Design the driven pulley for a robot's forearm roll joint. It sits on the end of a gear's hollow input shaft, and the robot's wires pass through the middle.

- Belt: HTD, 3 mm pitch, 6 mm wide, from a 25-tooth motor pulley, with a reduction of 1.6.
- Shaft: Ø30 outside, 21 mm bore. Its end face has four M2 threads on a 25.5 mm circle.
- A plastic tube, Ø20, which doesn't spin with the shaft, runs through it and on past its end. The pulley must not touch it.
- A motor bracket lies 7.5 mm beyond the shaft's end. Pulley and screws must stay clear of it.
- Peak torque 1.2 Nm, reversing, at up to 3,125 rpm.
- The motor pulley guides the belt on the side away from the gear. Its rim's inner face lies 4.5 mm beyond the hollow shaft's end.
- 1,500 pieces a year.

With 25 teeth on the motor, 1.6:1 makes 40 teeth, and a tip diameter of 37.4 mm. That leaves room for the pulley to slip over the Ø30 shaft: 2.5 mm of metal remains under the tooth grooves.

A key or clamp would need a longer hub. Instead the pulley is a short cap. Its Ø30 bore centres it on the last 3.5 mm of the shaft, and a 3 mm lip rests on the end face, held by four M2 screws. At 0.3 Nm each pulls with about 750 N; with friction of 0.12 they hold 4.6 Nm, nearly four times the peak.

The heads are 2 mm high and sink into a recess 2.5 mm deep. So the pulley ends 5.5 mm past the shaft, 2 mm short of the bracket. The lip's 21 mm hole matches the shaft's bore and clears the tube by 0.5 mm.

The pulley is 9 mm wide, with one rim, on the gear's side. It is turned, grooved and drilled.

The width gives the belt its side play. The rim's inner face lies 2.5 mm behind the shaft's end and the motor pulley's 4.5 mm beyond it, so the 6 mm belt runs in a gap of 7 mm, with 1 mm of play. A pulley 8 mm wide would leave a gap of only 6 mm, and the belt would rub on both rims.

The part in FreeCAD (millimetres):

```python
"""J4 pulley. z = 0 is its face toward the gear, 3.5 mm behind the shaft's end; +z points away from the gear."""

import math
import FreeCAD as App
import Part
from FreeCAD import Vector

UP = Vector(0, 0, 1)
CLEAR = 2.4
PITCH = 3
TEETH = 40
BORE = 30
RECESS = (30, 2.5)  # for the screw heads: diameter and depth
BOLT_CIRCLE, BOLT_COUNT, BOLT_D = 25.5, 4, 2
BELT = 6  # the belt's width
TOOTH = (2, 1.25, 3, 0.3)  # HTD groove width and depth, the pulley's width over the belt's (both pulleys' rims and the side play), radius at the tooth's tip
RIM = 1
RIM_HEIGHT = 2
LIP = 3


def polar(radius, angle):
    return Vector(radius * math.cos(math.radians(angle)), radius * math.sin(math.radians(angle)), 0)


def turn(profile):
    """A profile of (radius, z), revolved about z."""
    points = [Vector(r, 0, z) for r, z in profile]
    return Part.Face(Part.makePolygon(points + points[:1])).revolve(Vector(), UP, 360)


def steps(*stations, lead, inside=False):
    """One side of a turned profile, from stations (diameter, from z, to z) in rising order, with a lead-in at both ends."""
    points = [(d / 2, z) for d, *ends in stations for z in ends]
    (first, low), (last, high), way = points[0], points[-1], lead if inside else -lead
    return [(first + way, low), (first, low + lead), *points[1:-1], (last, high - lead), (last + way, high)]


def tooth_gap(tip):
    """The outline of an HTD groove about x: a round bottom that runs into the rounded tips of two teeth."""
    groove, depth, _, corner = TOOTH
    r = groove / 2
    centre, reach = Vector(tip - depth + r, 0, 0), tip - corner
    angle = math.degrees(math.acos((centre.x ** 2 + reach ** 2 - (r + corner) ** 2) / (2 * centre.x * reach)))
    knees = [polar(reach, side * angle) for side in (1, -1)]
    crests = [knee * (tip / reach) for knee in knees]
    flanks = [centre + (knee - centre) * (r / (r + corner)) for knee in knees]
    middles = [knee + (crest + flank - knee * 2).normalize() * corner for knee, crest, flank in zip(knees, crests, flanks)]
    return Part.Wire([
        Part.Arc(crests[0], middles[0], flanks[0]).toShape(),
        Part.Arc(flanks[0], Vector(tip - depth, 0, 0), flanks[1]).toShape(),
        Part.Arc(flanks[1], middles[1], crests[1]).toShape(),
        *Part.makePolygon([crests[1], crests[1] * 1.1, crests[0] * 1.1, crests[0]]).Edges,
    ])


tip = PITCH * TEETH / math.tau - 0.38
width = BELT + TOOTH[2]
wide, deep = RECESS

outside = steps((2 * (tip + RIM_HEIGHT), 0, RIM), (2 * tip, RIM, width), lead=0.2)
inside = steps(
    (BORE, 0, width - deep - LIP),
    (BOLT_CIRCLE - BOLT_D - 2.5, width - deep - LIP, width - deep),
    (wide, width - deep, width),
    lead=0.3, inside=True)

# The body's seam lies in a tooth gap
body = turn(outside + inside[::-1]).rotated(Vector(), UP, 180 / TEETH)

gap = Part.Face(tooth_gap(tip)).extrude(UP * (width - RIM)).translated(UP * RIM)
gaps = [gap.rotated(Vector(), UP, (k + 0.5) * 360 / TEETH) for k in range(TEETH)]

screws = [
    Part.makeCylinder(CLEAR / 2, LIP, polar(BOLT_CIRCLE / 2, 360 * k / BOLT_COUNT) + UP * (width - deep - LIP))
    for k in range(BOLT_COUNT)
]

result = body.cut(gaps + screws).removeSplitter()
Part.show(result)
```
